Closing the back of a 60 mm servo motor, this piece holds its fixed bearing and carries the encoder. Rearward from the housing joint (bore 56 mm, 2 mm dowel at (27.3, 13.5)), the 28 x 8 mm bearing starts at 3.5 mm, and a 3 mm clamp plate ahead of it has M3 threads at 18.3 mm radius (30, 150, 270 degrees) and 3 mm pegs at 12 and 168. M3 tie heads with washers seat at 4 mm, at (±16, ±26.3). The cover (bore 55 mm) joins at 10.5 mm with M2 screws at (±27.3, ±16.8); the encoder stands at 13.5 mm on a 22 mm pilot with M2 screws at (±24.5, 0). On top, 29.8 mm from the axis, a cable cap has M2.5 screws at x ±10.5, 4.5 mm back, and a 13.5 x 7.3 mm bush centred at 4.9 mm; an M3 earth screw sits at 21 mm radius, 212 degrees. Places are as seen from behind, x to the right and y up. The stator's resin fills the housing's bore to 3.3 mm ahead of the joint and runs on to the joint 51.4 mm across; its power socket, 12.9 mm wide and 17.3 to 23.9 mm above the axis, reaches 7.05 mm behind the joint. A key for the motor's four M5 mounting screws, on a 70 mm circle, must pass the corners. Loads are 78 N across and 123 N rearward, in water jets; 20,000 yearly.

So many bosses, pockets and seats at this volume call for a die-casting. A380 is cast with draft from a parting line on the outside, then turned from both sides.

The bearing seat is 28.02 mm across and 7.8 mm deep, so the 8 mm ring stands 0.2 mm proud and the clamp plate is sure to press on it. The rearward thrust goes into a shoulder that narrows to the encoder's 22 mm bore.

The plate's three screws come from behind through countersunk holes. Their heads lie below the encoder's mounting face, which stays flat.

Each end has a 3 mm spigot with a groove for a 1 mm O-ring. The tie heads sit in corner pockets with 4 mm of metal beneath. Inside, a cavity round the bearing hub gives the wires room. Bosses hang from its 2.5 mm floor where the encoder, cap and earth screws need thread. The cable window is milled afterwards, so the die needs no side core.

CAD program (CadQuery, mm):

```python
"""Rear shield. z runs rearward from the motor's mounting face, so the housing joint is at z = 66; y points up to the cable cap."""

import math
import cadquery as cq

FRAME = 60
RECESS_R = 5.5
EDGE_R = 1.5
BOLT_CIRCLE = 70
SHIELD_Z = 66
PARTING_Z = 68.5
TIE_SEAT_Z = 70
COVER_Z = 76.5
SHIELD_W = 59.8
BARREL_R = 29.6
TIE_X, TIE_Y, TIE_POCKET_R = 16, 26.3, 3
COVER_SCREW_X, COVER_SCREW_Y = 27.3, 16.8
DRAFT, CORE_DRAFT, STOCK, LEAD_IN = 1.2, 3, 0.5, 0.3
BORE_D, STATOR_D = 55, 56  # bores of the cover and of the housing, which the two spigots enter
SPIGOT_PLAY = 0.05
SPIGOT_L = 3
REAR_CAVITY_R = 25.7
MOUTH_R = 26
GROOVE_DEPTH, GROOVE_W, GROOVE_FROM = 0.8, 1.4, 0.5
DOWEL_OUT = 3
DOWEL_HOLE = 2.1
DOWEL_PLACE = (27.3, 13.5)
REAR_HUB_R, REAR_FLOOR_Z, ENCODER_PILOT_D = 16.5, 77, 22
MOUNT_Z = COVER_Z + SPIGOT_L
POWER_WINDOW = (13.6, 7.4, 70.9)
WINDOW_R, WINDOW_DEPTH = 2.5, 7.5
EARTH_R, EARTH_ANGLE, EARTH_Z, EARTH_BOSS_R = 21, 212, 72.5, 4.6
SCREW_BOSS_R, RETAINER_BOSS_R, CAP_BOSS_Y, CAP_BOSS_AHEAD, MOUNT_BOSS_Z = 2.4, 3.3, 24.5, 3, 71.5
PITCH = {2: 0.4, 2.5: 0.45, 3: 0.5}
CLEAR = {2: 2.4, 2.5: 2.9, 3: 3.4}
SMALL_TAP = 5.2
CAP_TAP = 5
COUNTERSINK_D = 8.7
REAR_BEARING, REAR_BEARING_Z = (12, 28, 8, 17.1), 69.5  # 6001
SEAT_PLAY = 0.02
RETAINER_SCREW_R = 18.3
RETAINER_NIP = 0.2
RETAINER_PEG_H = 1.5
RETAINER_PEG_HOLE = 3.15
POTTING_GAP = 0.3  # between the stator's resin and the front spigot
MOUNT_SCREW_R = 24.5
POWER_CAP = dict(y=29.8, z=70.5, screw_x=10.5, width=27.4)


def polar(radius, angle):
    return radius * math.cos(math.radians(angle)), radius * math.sin(math.radians(angle))


def slope(length, angle=CORE_DRAFT):
    return length * math.tan(math.radians(angle))


def four(x, y):
    return [(x, y), (-x, y), (-x, -y), (x, -y)]


BOLT_PLACES = four(*polar(BOLT_CIRCLE / 2, 45))
TIE_PLACES = four(TIE_X, TIE_Y)
COVER_PLACES = four(COVER_SCREW_X, COVER_SCREW_Y)
RETAINER_PLACES = [polar(RETAINER_SCREW_R, a) for a in (30, 150, 270)]
RETAINER_PEGS = [polar(RETAINER_SCREW_R, a) for a in (12, 168)]
MOUNT_PLACES = [(MOUNT_SCREW_R, 0), (-MOUNT_SCREW_R, 0)]
EARTH_PLACE = polar(EARTH_R, EARTH_ANGLE)


def level(z):
    """The workplane across the motor's axis at z."""
    return cq.Workplane("XY", origin=(0, 0, z))


def placed(tool, workplane, places):
    """Copies of a tool at places on a workplane."""
    return workplane.pushPoints(places).eachpoint(lambda place: tool.val().moved(place), True)


def turned(points, rounded=(), radius=1):
    """A solid revolved about z, through (r, z) points; those named in rounded are filleted."""
    section = cq.Sketch().polygon([*points, points[0]])
    for k in rounded:
        corner = cq.selectors.NearestToPointSelector((*points[k], 0))
        section = section.reset().vertices(corner).fillet(radius)
    return cq.Workplane("XZ").placeSketch(section.reset()).revolve(360, (0, 0, 0), (0, 1, 0))


def frame_outline(width):
    """The square whose recessed corners let a key reach the mounting screws."""
    notch = FRAME - BOLT_PLACES[0][0] + RECESS_R
    inner = FRAME - notch + 1
    return (
        cq.Sketch()
        .rect(width, width)
        .push(four(FRAME, FRAME))
        .rect(2 * notch, 2 * notch, mode="s")
        .reset()
        .vertices(">X or <X or >Y or <Y")
        .fillet(EDGE_R)
        .reset()
        .vertices(cq.selectors.BoxSelector((-inner, -inner, -1), (inner, inner, 1)))
        .fillet(RECESS_R)
        .reset()
    )


def spigot_line(z, way, bore=BORE_D):
    """A spigot with its O-ring groove, from the shoulder at z to its tip."""
    r, root = (bore - SPIGOT_PLAY) / 2, bore / 2 - GROOVE_DEPTH
    line = [(r, 0), (r, GROOVE_FROM), (root, GROOVE_FROM), (root, GROOVE_FROM + GROOVE_W), (r, GROOVE_FROM + GROOVE_W),
            (r, SPIGOT_L - LEAD_IN), (r - LEAD_IN, SPIGOT_L)]
    return [(radius, z + way * along) for radius, along in line]


def drill_depth(thread, depth):
    return depth + 2 * PITCH[thread]


def tapped_hole(thread, depth):
    """A blind thread down from z = 0, with its tap drill and point."""
    core, floor = (thread - PITCH[thread]) / 2, drill_depth(thread, depth)
    return turned([(0, 0), (thread / 2, 0), (thread / 2, -depth), (core, -depth), (core, -floor), (0, -floor - 0.6 * core)])


def blind_hole(diameter, depth):
    """A plain hole down from z = 0, with its lead-in and the drill's point."""
    r = diameter / 2
    return turned([(0, 0), (r + LEAD_IN, 0), (r, -LEAD_IN), (r, -depth), (0, -depth - 0.6 * r)])


def cast_boss(radius, top, floor):
    """A drafted boss that hangs from a rear wall at floor, forward to top."""
    return turned([(0, top), (radius, top), (radius + slope(floor + 0.5 - top), floor + 0.5), (0, floor + 0.5)], [1], 0.4)


def cap_face(cap, z=None):
    """The face that a cable cap stands on."""
    return cq.Workplane(cq.Plane(origin=(0, cap["y"], z or cap["z"]), xDir=(1, 0, 0), normal=(0, 1, 0)))


REAR_SEAT_R = (REAR_BEARING[1] + SEAT_PLAY) / 2
REAR_HUB_Z, REAR_SHOULDER_Z = REAR_BEARING_Z + RETAINER_NIP, REAR_BEARING_Z + REAR_BEARING[2]
REAR_SEAT_LINE = [(REAR_SEAT_R + 0.5, REAR_HUB_Z), (REAR_SEAT_R, REAR_HUB_Z + 0.5), (REAR_SEAT_R, REAR_SHOULDER_Z),
                  (ENCODER_PILOT_D / 2, REAR_SHOULDER_Z), (ENCODER_PILOT_D / 2, MOUNT_Z + 1)]
HUB_FACE_R = RETAINER_SCREW_R + 4
MOUTH_LINE = [(MOUTH_R + 0.5, SHIELD_Z - SPIGOT_L), (MOUTH_R, SHIELD_Z - SPIGOT_L + 0.5), (MOUTH_R, SHIELD_Z + POTTING_GAP), (MOUTH_R - 0.8, SHIELD_Z + POTTING_GAP + 0.8)]


def retainer_lobes(radius, z=0):
    """One round each screw of the bearing retainer; two reach on to its pegs."""
    lobes = level(z).pushPoints([RETAINER_PLACES[-1]]).circle(radius)
    for screw, peg in zip(RETAINER_PLACES, RETAINER_PEGS):
        middle = ((screw[0] + peg[0]) / 2, (screw[1] + peg[1]) / 2)
        angle = math.degrees(math.atan2(screw[1] - peg[1], screw[0] - peg[0]))
        lobes = lobes.pushPoints([middle]).slot2D(math.dist(screw, peg) + 2 * radius, 2 * radius, angle)
    return lobes


def shield_casting():
    front, back = SHIELD_Z - STOCK, COVER_Z + STOCK
    tip, mount, hub_top = SHIELD_Z - SPIGOT_L - STOCK, MOUNT_Z + STOCK, REAR_HUB_Z - STOCK
    spigot, register = STATOR_D / 2 + STOCK, BORE_D / 2 + STOCK
    seat, pilot = REAR_BEARING[1] / 2 - 0.3, ENCODER_PILOT_D / 2 - STOCK
    outline = frame_outline(SHIELD_W)
    casting = level(PARTING_Z).placeSketch(outline).extrude(back - PARTING_Z, taper=DRAFT)
    casting = casting.union(level(PARTING_Z).placeSketch(outline).extrude(front - PARTING_Z, taper=DRAFT))
    # pad for the power cap
    for end in (front, back):
        casting = casting.union(
            level(PARTING_Z)
            .center(0, POWER_CAP["y"] - 1)
            .rect(POWER_CAP["width"], 2 + 2 * STOCK)
            .extrude(end - PARTING_Z, taper=DRAFT)
        )
    # spigots for housing and cover
    casting = casting.union(turned([(0, tip), (spigot - 0.1, tip), (spigot + 0.1, SHIELD_Z), (register + 0.1, COVER_Z), (register - 0.1, mount), (0, mount)]))
    # pockets for the tie screws' heads; between the lower two the shield is round, like the cover
    barrel = level(TIE_SEAT_Z).circle(BARREL_R + 0.15).extrude(11, taper=DRAFT)
    casting = casting.cut(level(TIE_SEAT_Z).center(0, -FRAME / 2).rect(2 * TIE_X, 12).extrude(11).cut(barrel))
    casting = casting.cut(
        level(TIE_SEAT_Z)
        .pushPoints(four(TIE_X + 3, TIE_Y + 3))
        .rect(6, 6)
        .offset2D(TIE_POCKET_R)
        .extrude(11, taper=-DRAFT)
    )
    # wiring room round the bearing hub
    casting = casting.cut(turned([(REAR_CAVITY_R, tip), (REAR_CAVITY_R - slope(REAR_FLOOR_Z - tip), REAR_FLOOR_Z), (REAR_HUB_R + slope(REAR_FLOOR_Z - hub_top), REAR_FLOOR_Z),
                                  (REAR_HUB_R, hub_top), (seat, hub_top), (seat - slope(REAR_BEARING[2]), REAR_SHOULDER_Z - STOCK),
                                  (pilot + 0.1, REAR_SHOULDER_Z - STOCK), (pilot - 0.2, mount), (0, mount), (0, tip)], [1, 2]))
    # pads for the retainer; bosses for the screws of encoder, power cap and earth lug
    casting = casting.union(retainer_lobes(RETAINER_BOSS_R, hub_top).extrude(REAR_FLOOR_Z + 0.5 - hub_top, taper=-CORE_DRAFT))
    cap_bosses = [(side * POWER_CAP["screw_x"], CAP_BOSS_Y) for side in (1, -1)]
    for places, radius, top in ((MOUNT_PLACES, SCREW_BOSS_R, MOUNT_BOSS_Z), (cap_bosses, SCREW_BOSS_R, POWER_CAP["z"] - CAP_BOSS_AHEAD),
                                ([EARTH_PLACE], EARTH_BOSS_R, EARTH_Z)):
        casting = casting.union(placed(cast_boss(radius, top, REAR_FLOOR_Z), level(0), places))
    return casting


shield = shield_casting()
# front spigot with its bored mouth, hub face, bearing seat and the encoder's pilot bore
shield = shield.cut(turned([(FRAME, SHIELD_Z), *spigot_line(SHIELD_Z, -1, STATOR_D), *MOUTH_LINE, (HUB_FACE_R, MOUTH_LINE[-1][1]), (HUB_FACE_R, REAR_HUB_Z),
                            *REAR_SEAT_LINE, (0, MOUNT_Z + 1), (0, 60), (FRAME, 60)]))
# rear spigot and the encoder's mounting face
shield = shield.cut(turned([(FRAME, COVER_Z), *spigot_line(COVER_Z, 1), (ENCODER_PILOT_D / 2 + LEAD_IN, MOUNT_Z),
                            (ENCODER_PILOT_D / 2 - LEAD_IN, MOUNT_Z - 2 * LEAD_IN), (0, MOUNT_Z), (0, 85), (FRAME, 85)]))
shield = shield.cut(cap_face(POWER_CAP).rect(FRAME, FRAME).extrude(2))
shield = shield.cut(
    cap_face(POWER_CAP, POWER_WINDOW[2])
    .rect(POWER_WINDOW[0] - 2 * WINDOW_R, POWER_WINDOW[1] - 2 * WINDOW_R)
    .offset2D(WINDOW_R)
    .extrude(-WINDOW_DEPTH)
)
cap_hole, small_hole = tapped_hole(2.5, CAP_TAP), tapped_hole(2, SMALL_TAP)
shield = shield.cut(placed(cap_hole, cap_face(POWER_CAP), [(POWER_CAP["screw_x"], 0), (-POWER_CAP["screw_x"], 0)]))
shield = shield.cut(placed(small_hole, level(COVER_Z), COVER_PLACES))
shield = shield.cut(placed(small_hole, level(MOUNT_Z), MOUNT_PLACES))
shield = shield.copyWorkplane(level(MOUNT_Z)).pushPoints(RETAINER_PLACES).cskHole(CLEAR[3], COUNTERSINK_D, 90)
shield = shield.copyWorkplane(level(TIE_SEAT_Z)).pushPoints(TIE_PLACES).hole(CLEAR[3])
shield = shield.copyWorkplane(level(MOUNT_Z)).pushPoints([EARTH_PLACE]).hole(3)
dowel_hole, peg_hole = blind_hole(DOWEL_HOLE, DOWEL_OUT + 0.5), blind_hole(RETAINER_PEG_HOLE, RETAINER_PEG_H + 0.5)
shield = shield.cut(placed(dowel_hole.rotate((0, 0, 0), (1, 0, 0), 180), level(SHIELD_Z), [DOWEL_PLACE]))
shield = shield.cut(placed(peg_hole.rotate((0, 0, 0), (1, 0, 0), 180), level(REAR_HUB_Z), RETAINER_PEGS))

result = shield
```
